In a power supply the space between the fan's side and the right wall must be closed, so that exhaust can't return: 41.4 mm wide and 36.3 high, measured from the fan's side and the floor. Where the part meets it, the fan's side is flat only over its middle 11 mm; above and below, it draws back to a rib 1.5 mm deeper. Through it pass the mains inlet's body, 19.8 x 27.3 and centred 22.4 across and 17.5 up, which is pushed in afterwards and is the only support; two 1.1 mm lamp leads at the roof, 5.5 across; and a latch spring on the right wall, 15 high, centred 17.5 up, that sweeps 4 mm inward and must move freely. A steel ledge fills the top right corner, 8.4 wide and 1 deep; 200,000 a year, flame-retardant, near mains.

A stiff plate would need its own fixing and rattle. Closed-cell silicone foam, 3 mm thick and rated V-0, seals against the walls where it is squeezed, and holds itself on the inlet: the hole is 19.4 x 26.9, so the body stretches it by 0.2 mm a side.

The outline fills the space, with the corner cut away for the ledge and the right corners rounded to follow the case's bends. A notch 17 high, reaching 4.9 mm in from the wall, clears the latch spring over its whole sweep, though the squeeze can push the foam 0.5 mm towards it from above and below, and the stretched hole 0.2 mm from the side; some air leaks there, which is the price of a free latch. A 3 mm notch at the roof takes the two leads.

The foam is cut larger than the space, 43.9 mm wide and 37.3 high: 2 mm more at the fan, and 0.5 mm more at the floor, roof, ledge and right wall. At the exact size it would meet floor, roof and right wall with hardly any squeeze, and leave gaps of up to 1.5 mm above and below the flat of the fan's side. With the 2 mm, it is still squeezed by 0.5 mm at the rib.

The narrowest webs, under the hole and between it and the latch's notch, are about 4.5 mm, wide enough to cut cleanly on a steel-rule die and to survive being stretched.

The part in CadQuery (millimetres):

```python
"""Air baffle. Sits on the inlet's body and fills the case from the fan to the right wall.

x and z count from the outside of the case: the fan's side is at x = 44, the top of the floor at z = 1.
"""

import cadquery as cq

WIDTH = 86.4
HEIGHT = 38.1
BASE_T, SHEET = 1.0, 0.8  # base and cover. Their inner bend radii equal the thickness
MID_Z = 18.5  # middle of inlet and latch
INNER_X = WIDTH - BASE_T
ROOF_Z = HEIGHT - SHEET
FLANGE_X = 77
FAN = 40
FAN_X = 24
INLET_X = 66.4
INLET_CUT = (20, 27.5)
FOAM_T = 3
BAFFLE_Y = 12
BAFFLE_GRIP = 0.3
FAN_SQUEEZE, SQUEEZE = 2, 0.5  # the foam is larger than the space: at the fan, whose rib lies 1.5 deeper, and at the other sides
LEAD_NOTCH, LEAD_NOTCH_X, LEAF_SWING = 3, 49.5, 4.9  # the baffle lets the lamp's leads and the latch leaf through
LEAF_W = 15


def facing(y):
    """Workplane for x, z; it looks toward -y."""
    return cq.Workplane("XZ", origin=(0, y, 0))


left, right = FAN_X + FAN / 2 - FAN_SQUEEZE, INNER_X + SQUEEZE
bottom, top = BASE_T - SQUEEZE, ROOF_Z + SQUEEZE
baffle = (
    facing(BAFFLE_Y)
    .polyline([
        (left, bottom),
        (right, bottom),
        (right, top - BASE_T),
        (FLANGE_X + SQUEEZE, top - BASE_T),
        (FLANGE_X + SQUEEZE, top),
        (left, top),
    ])
    .close()
    .extrude(-FOAM_T)
    .edges("|Y").edges(">X")
    .fillet(BASE_T + SQUEEZE)
)
inlet = (
    facing(BAFFLE_Y)
    .center(INLET_X, MID_Z)
    .rect(*[side - 2 * BAFFLE_GRIP for side in INLET_CUT])
    .extrude(-FOAM_T)
    .edges("|Y")
    .fillet(1.2)
)
leaf = (
    facing(BAFFLE_Y)
    .center(INNER_X, MID_Z)
    .rect(2 * LEAF_SWING, LEAF_W + 2)
    .extrude(-FOAM_T)
    .edges("|Y")
    .fillet(0.5)
)
leads = (
    facing(BAFFLE_Y)
    .center(LEAD_NOTCH_X, ROOF_Z)
    .slot2D(2 * LEAD_NOTCH, LEAD_NOTCH, 90)
    .extrude(-FOAM_T)
)

result = baffle.cut(inlet).cut(leaf).cut(leads)
```
